A hobby servo needs its brand and part number on one long side, with artwork that changes between batches. The side is smooth black plastic, flat for about 21 mm along its length and from 1 to 18 mm above the base. Two fine seams between the shells cross it, 3.5 and 13.0 mm above the base. Cover both, so that dust stays out there and an opened servo can be recognised. In the car this side faces the edge of the chassis opening with about 0.7 mm of air. Expect fingers, traces of grease and carpet dust, but no water. We use 200,000 a year.

Changing artwork speaks for a printed label rather than lettering in a mould. I use self-adhesive PET film, which shrugs off grease and handling better than paper, die cut from the roll.

The seams are 9.5 mm apart. A height of 11.8 mm covers both and leaves 2.3 mm of overlap to share between the two outer shells. The length of 16.6 mm stays clear of the rounded ends of the wall, where an edge would lift. It leaves about 2.2 mm of each seam bare at either end of the flat, and there only the fit of the shells keeps dust out. Corners of 0.6 mm radius are harder to catch with a fingernail than sharp ones. At 0.1 mm thick, the film takes little of the 0.7 mm gap to the chassis. To open the servo, someone has to slit it along the seams or peel it off. A slit shows, but plain PET is tough enough to come off whole and be stuck back. So the film must be the tamper-evident kind, which leaves a pattern on the plastic when it is lifted. Try it on the shells first, since the pattern has to stay on them.

CAD program (CadQuery, mm):

```python
"""Side label."""

import cadquery as cq

film = 0.1
side_label = (16.6, 11.8)
label_r = 0.6
size = side_label

result = (
    cq.Workplane("XY")
    .rect(*size)
    .extrude(film)
    .edges("|Z")
    .fillet(label_r)
)
```
